We need the lid of a rack-mounted battery case, 4,000 a year. It closes a steel channel whose inner faces are 429 mm apart and whose length is 636 mm. Its outer face must lie flat, because the case can also stand on its side.

Take the middle of the cover's front edge, on its outer face, as datum: x to the right seen from the front, y back.

An inner roof lies 12.3 mm below the datum face and can support the cover's edges. Tapped M3 points wait under it at y 13 and 623, each with x ±25, ±130 and ±179, and on two standoffs at x 13, y 200 and 460. The support faces at all these points lie 1.5 mm below the datum face.

Wiring clips reach to 3.9 mm below the datum face; the cover must not bow onto them. The channel's sides carry a 70 µm paint coat. Indoor use.

The case holds 384 V DC, so the cover must be earthed. A green lead with a 6.35 mm push-on terminal waits for a tab on the cover's inner face, at x -150, y 607.

A flat sheet 429 mm wide could bow onto the wiring, so both long edges are folded down. The lips are 12.3 mm high over all and stand on the inner roof. The two standoffs support the middle.

I use 1.5 mm DC01 steel, which matches the depth of the supports and leaves 2.4 mm over the clips. Overall width is 428.2 mm, which leaves 0.4 mm a side: the two paint coats take 0.14 mm, and 0.26 mm is left for folding, which varies by some 0.2 mm. With 0.15 mm a side only 0.01 mm would be left for folding, and the cover could jam between the channel's sides. The lips run the full 636 mm, so the part has one simple section.

Fourteen countersinks, 5.5 mm across and 1.05 mm deep, keep the screw heads flush. The program draws the bare sheet, without its earth tab. That is a bought weld tab with a 6.35 x 0.8 mm blade, spot-welded to the inner face at x -150, y 607 before coating, with the blade masked. The sheet is punched, folded, fitted with the tab and powder coated. At this volume that avoids a die for such a large blank.

The part in CadQuery (millimetres):

```python
"""Cover. The origin is the middle of its outer face, 318 mm behind the front edge."""

import cadquery as cq

WIDTH, HEIGHT, DEPTH = 432, 130, 683
BEZEL_D = 47
LENGTH = DEPTH - BEZEL_D
SKIN, PANEL = 1.5, 1.2  # chassis and cover; inner panels, rear panel and doors
INNER_W, INNER_H = WIDTH - 2 * SKIN, HEIGHT - 2 * SKIN
FIT = 0.4  # room on each side of the cover, for two coats and the spread of folding
COVER_XS, COVER_EDGE = (-179, -130, -25, 25, 130, 179), 13
SPINE_X, SPINE_YS, SPINE_H = 13, (200, 460), 12  # cover screws in standoffs on the roof of the bays
SINK_D, SINK_HOLE = 5.5, 3.4  # one countersink for flush screws and rivets
WALL_H = INNER_H - SPINE_H
ROOF_TOP = SKIN + WALL_H + PANEL
ON = (True, True, False)

# The cover lies upside down, its outer face at z = 0 and its x axis against that of the case.
COVER = cq.Plane(origin=(0, 0, 0), xDir=(-1, 0, 0), normal=(0, 0, -1))
FRAME_SCREWS = [(x, COVER_EDGE - LENGTH / 2) for x in COVER_XS]
SPINE_SCREWS = [(SPINE_X, y - LENGTH / 2) for y in SPINE_YS]
REAR_TOP_SCREWS = [(x, LENGTH / 2 - COVER_EDGE) for x in COVER_XS]
COVER_SCREWS = FRAME_SCREWS + SPINE_SCREWS + REAR_TOP_SCREWS

width = INNER_W - 2 * FIT
leg = HEIGHT - ROOF_TOP  # the flanges stand on the roof

# Bends of inner radius SKIN
inside = (
    cq.Workplane("XY", origin=(0, 0, SKIN))
    .box(width - 2 * SKIN, LENGTH, leg - SKIN, centered=ON)
    .faces("<Z")
    .edges("|Y")
    .fillet(SKIN)
)
part = (
    cq.Workplane("XY")
    .box(width, LENGTH, leg, centered=ON)
    .faces("<Z")
    .edges("|Y")
    .fillet(2 * SKIN)
    .cut(inside)
)

result = (
    part.copyWorkplane(cq.Workplane(COVER))
    .pushPoints(COVER_SCREWS)
    .cskHole(SINK_HOLE, SINK_D, 90)
)
```
